This is the front cover of a toy robot's base, 50,000 a year. Datum: x from the middle, y to the rear from the joint with the back cover, z from the floor; all in mm.

- Chassis: front face at y −27.6. Three 2.6 × 8 pan-head screws at (x, z) = (±31.7, 31.7) and (0, 44.3).
- Torso: its waist has a shoulder of radius 19.5 at z 63.2, a neck of radius 15.5 and 2.6 high, then a flange of radius 17.3. Hold the front half and carry 55 N down.
- Cell door: its screw boss, radius 6.9 about y −29.9, ends at z 14.
- A loose nut lies at y −30.7, z 16 to 18, in a pocket open above, in a chassis boss of radius 4.2. The door's screw ends at z 18.6. Keep the nut from tilting out. The chassis has a 1.8 slot there from z 18.9 up.
- Two blue lamp panels, 1.2 thick, with 2 mm pegs at x ±18 and ±29, z 41.
- Front rollers reach y −46.8; stay behind them.
- Side plates fill the cover's open ends, 0.1 to 0.2 inside its walls, and carry its sloping underside on to the track pods at x ±46.8. Above z 24 they start at x ±37.
- Yellow, with a grille and vents that let no wire through to the cells. Survives 850 mm drops.

The cover has to look like machinery, hold half the waist and close off the cells. At this volume I mould it in yellow ABS, drawn to the front.

The lower apron is 1.6 mm thick. The hood above it stands 0.8 mm further out, which makes 2.4 mm and leaves depth for 1 mm lamp recesses. Vents and grille are only 0.5 mm deep, so the wall behind them stays closed.

Three wells take the screw heads down to 1.4 mm floors on the chassis face. Spread over the three screws, the 55 N puts about 18 N on each, or 18 / (2.6 × 1.4) = 5 MPa at the hole.

A half collar enters the waist's groove, and a 1.2 mm lip locates the back cover. A round nose continues the door's boss upward. Inside it, a blade 1.4 mm wide starts at z 19.1, just above the nut, and reaches across it. The nut therefore can't tilt out of its pocket.

The part in CadQuery (millimetres):

```python
"""Base front."""

import math
import cadquery as cq

DRAFT = 0.7
SEAT_DRAFT = 5  # on the ring faces of the waist's collar
FIT = 0.2  # play between mouldings
WALL = 1.6
LIP_LENGTH, LIP_INSET = 1.2, 1.05  # the step joint with the back cover
SCREW_D, SCREW_WELL, SCREW_FLOOR = 2.6, 5.4, 1.4
WELL_WALL = 1.2
PEG_HOLE = 2.1
WAIST_R, WAIST_Z = 19.5, 63.2
WAIST_SPIGOT_R, WAIST_FLANGE_R, WAIST_GROOVE = 15.5, 17.3, 2.6
BASE_Z, BASE_HALF_WIDTH = 10.5, 40.7
BASE_PROFILE = [(-29.5, 0, 0), (-38, 23, 30), (-38.2, 38, 80), (-36.6, 60.2, 13), (0, 62.3, 100),  # y, z, corner radius
                (36.6, 60.2, 13), (38.2, 38, 80), (37.6, 0, 0)]  # the back
HOOD_STEP, HOOD_Z, HOOD_EDGE, APRON_EDGE = 0.8, 33.8, 1.9, 1.1
BASE_WALL = HOOD_STEP + WALL
HOOD_NOTCH = [(15.2, HOOD_Z), (6.8, 41.8)]
KEEL_X, KEEL_ANGLE = 33, 31  # the underside slopes up from here towards the pods
LOW_WELL_Z, HIGH_WELL_Z = 31.7, 44.3
FRONT_WELLS = [(-31.7, LOW_WELL_Z), (31.7, LOW_WELL_Z), (0, HIGH_WELL_Z)]
VENT, VENT_PITCH, VENT_ROWS = (3.9, 1.1), 6.5, [(51, 6), (53.5, 5), (56, 4)]  # height, count
GRILLE = [(24.5, 26.9), (29.5, 31.4), (33.8, 35.3), (37.1, 38.5)]
GRILLE_HALF_WIDTH, GRILLE_ANGLE = 19, 41.5
VENT_DEPTH = 0.5  # vents and grille are dummies: the wall behind them is closed
LAMP = [(7.7, 44.8, 0), (16, 36.7, 0), (37.6, 36.7, 0), (33.6, 44.8, 4.5)]  # x, z, corner radius
LAMP_RECESS = 1.0
LAMP_PEGS = [(18, 41), (29, 41)]
NOSE_Y, NOSE_R, NOSE_Z = -29.9, 6.9, 14  # covers the boss of the door's screw
BAY_FRONT = -26
CHASSIS_FRONT = BAY_FRONT - WALL
DOOR_SCREW_Y = -30.7
NUT_FLATS = 5
NUT_HEIGHT = 2
KEEPER = (1.4, 5)  # a blade in the base front that reaches across the nut and keeps it square in its pocket


def slope(length, angle=DRAFT):
    return length * math.tan(math.radians(angle))


def front(y):
    """A workplane that looks forward, along -y; its points are (x, z)."""
    return cq.Workplane("XZ", origin=(0, y, 0))


def slab(x0, x1, y0, y1, z0, z1):
    return cq.Workplane("XY", origin=(x0, y0, z0)).box(x1 - x0, y1 - y0, z1 - z0, centered=False)


def pegs(plane, points, d, length, draft=DRAFT):
    """Round features that are d across on the plane and widen by the draft along its normal."""
    if draft:
        peg = cq.Solid.makeCone(d / 2, d / 2 + slope(length, draft), length)
    else:
        peg = cq.Solid.makeCylinder(d / 2, length)
    peg = peg.rotate(cq.Vector(0, 0, 0), cq.Vector(0, 0, 1), 100)
    return plane.pushPoints(points).eachpoint(lambda at: peg.moved(at), True)


def block(x, y, z, size, height):
    """An oblong feature, of that size at y, that narrows by the draft; a negative height runs towards the back."""
    less = 2 * slope(abs(height))
    return (
        cq.Workplane("XZ", origin=(x, y, z))
        .rect(*size)
        .workplane(offset=height)
        .rect(size[0] - less, size[1] - less)
        .loft(ruled=True)
    )


def turned(profile):
    """A ring or plug from its (radius, z) corners."""
    return cq.Workplane("YZ").polyline(profile).close().revolve(360, (0, 0), (0, 1))


def mirrored(points):
    return [(-x, z) for x, z in reversed(points)]


def rounded(corners, play=0.0):
    """A polygon from its (x, y, corner radius), grown all round by the play."""
    face = cq.Face.makeFromWires(cq.Wire.makePolygon([cq.Vector(x, y, 0) for x, y, _ in corners], close=True))
    for x, y, radius in corners:
        if radius:
            corner = cq.selectors.NearestToPointSelector((x, y, 0)).filter(face.Vertices())
            face = face.fillet2D(radius, corner)
    outline = face.outerWire()
    if play:
        outline = outline.offset2D(play, "arc")[0]
    return cq.Sketch().face(outline)


WAIST_DISH = slope(WAIST_R - WAIST_SPIGOT_R, SEAT_DRAFT)
BASE_LIPS = [(-38, -WAIST_R - 2), (WAIST_R + 2, 38)]


def base_prism(inset):
    """The base from the side; it runs on below the underside."""
    return cq.Workplane("YZ", origin=(-50, 0, 0)).placeSketch(rounded(BASE_PROFILE[::-1], -inset)).extrude(100)


def base_skin(inset, edge):
    """Hood or apron of the front, with rounded sides."""
    return (
        base_prism(inset)
        .intersect(block(0, 3, 35, (2 * (BASE_HALF_WIDTH - inset), 100), 45))
        .edges()
        .filter(lambda e: abs(e.Center().x) > 30 and e.Center().z > 2 and e.Center().y < 2.9)
        .fillet(edge)
    )


def grille_slot(z0, z1, flare=0.0):
    """Corners of a slot in the grille, with its sides moved out by the flare."""
    z0, z1 = z0 - flare, z1 + flare
    half_width = GRILLE_HALF_WIDTH + flare / math.cos(math.radians(GRILLE_ANGLE))
    low, high = [half_width - slope(z - GRILLE[0][0], GRILLE_ANGLE) for z in (z0, z1)]
    return [(-low, z0), (low, z0), (high, z1), (-high, z1)]


NUT_Z = NOSE_Z + 2
KEEPER_Z = NUT_Z + NUT_HEIGHT + 1.1  # clear of the screw's tip

# hood over apron
notch = [(-x, z) for x, z in HOOD_NOTCH] + HOOD_NOTCH[::-1]
hood = (
    front(50)
    .polyline([(-50, HOOD_Z), *notch, (50, HOOD_Z), (50, 70), (-50, 70)])
    .close()
    .extrude(100)
    .moveTo(0, HIGH_WELL_Z)
    .circle(SCREW_WELL / 2 + 1.4)
    .extrude(100)
    .intersect(base_skin(0, HOOD_EDGE))
)
shell = base_skin(HOOD_STEP, APRON_EDGE).union(hood)

# the collar for the waist, and the nose
shell = shell.union(
    turned([(0, 55), (WAIST_R, 55), (WAIST_R, WAIST_Z), (10, WAIST_Z - slope(WAIST_R - 10, SEAT_DRAFT)), (0, 60)])
)
shell = shell.union(pegs(cq.Workplane("XY", origin=(0, 0, NOSE_Z)), [(0, NOSE_Y)], 2 * NOSE_R, 14, draft=0))

# The underside from the front: flat in the middle, sloping up at both sides.
keel = [(KEEL_X, BASE_Z), (55, BASE_Z + slope(55 - KEEL_X, KEEL_ANGLE)), (55, 80)]
shell = shell.intersect(front(0).polyline(keel + mirrored(keel)).close().extrude(50))
shell = shell.cut(base_prism(BASE_WALL))

# Deep seats for screw heads, from the joint face outward.
tubes = base_prism(BASE_WALL - 0.5).intersect(
    pegs(front(CHASSIS_FRONT), FRONT_WELLS, SCREW_WELL + 2 * WELL_WALL, 12)
)
shell = (
    shell.union(tubes)
    .cut(pegs(front(CHASSIS_FRONT), FRONT_WELLS, SCREW_D + 0.2, 12, draft=0))
    .cut(pegs(front(CHASSIS_FRONT - SCREW_FLOOR), FRONT_WELLS, SCREW_WELL, 12))
)

bore, pocket, under = WAIST_SPIGOT_R + FIT, WAIST_FLANGE_R + FIT, WAIST_Z - WAIST_DISH - WAIST_GROOVE + FIT
shell = shell.cut(
    turned([(0, 55), (pocket, 55), (pocket, under - slope(pocket - bore, SEAT_DRAFT)), (bore, under), (bore, 70), (0, 70)])
)

# the step joint
left, right = [slab(x0, x1, -0.5, LIP_LENGTH, 50, 70) for x0, x1 in BASE_LIPS]
step = left.union(right).intersect(base_prism(BASE_WALL - LIP_INSET)).cut(base_prism(BASE_WALL))
shell = shell.union(step)

recesses = (
    front(-30)
    .placeSketch(rounded(LAMP, FIT))
    .extrude(10)
    .mirror("YZ", union=True)
    .cut(base_prism(LAMP_RECESS))
)
shell = shell.cut(recesses)

flare = slope(10)
vent = (
    cq.Workplane("XY")
    .slot2D(*VENT)
    .workplane(offset=10)
    .slot2D(VENT[0] + 2 * flare, VENT[1] + 2 * flare)
    .loft(ruled=True)
    .val()
)
vents = (
    front(-29)
    .pushPoints([((i - (count - 1) / 2) * VENT_PITCH, z) for z, count in VENT_ROWS for i in range(count)])
    .eachpoint(lambda at: vent.moved(at), True)
    .combine()
    .cut(base_prism(VENT_DEPTH))
)
shell = shell.cut(vents)

for z0, z1 in GRILLE:
    slot = (
        front(-29)
        .polyline(grille_slot(z0, z1))
        .close()
        .workplane(offset=10)
        .polyline(grille_slot(z0, z1, flare))
        .close()
        .loft(ruled=True)
    )
    shell = shell.cut(slot.cut(base_prism(HOOD_STEP + VENT_DEPTH)))

# room for the door's screw, and the keeper of its nut
shell = shell.cut(pegs(cq.Workplane("XY", origin=(0, 0, BASE_Z)), [(0, NOSE_Y)], 2 * (NOSE_R - WALL), 20, draft=0))
shell = shell.cut(slab(-NOSE_R - FIT, NOSE_R + FIT, -40, -25, 0, NOSE_Z))
root, tip = NOSE_Y - NOSE_R + 1, DOOR_SCREW_Y + NUT_FLATS / 2 - 0.1
shell = shell.union(block(0, root, KEEPER_Z + KEEPER[1] / 2, KEEPER, root - tip))

shell = shell.cut(pegs(front(-29), LAMP_PEGS + mirrored(LAMP_PEGS), PEG_HOLE, 10, draft=0))

result = shell
```
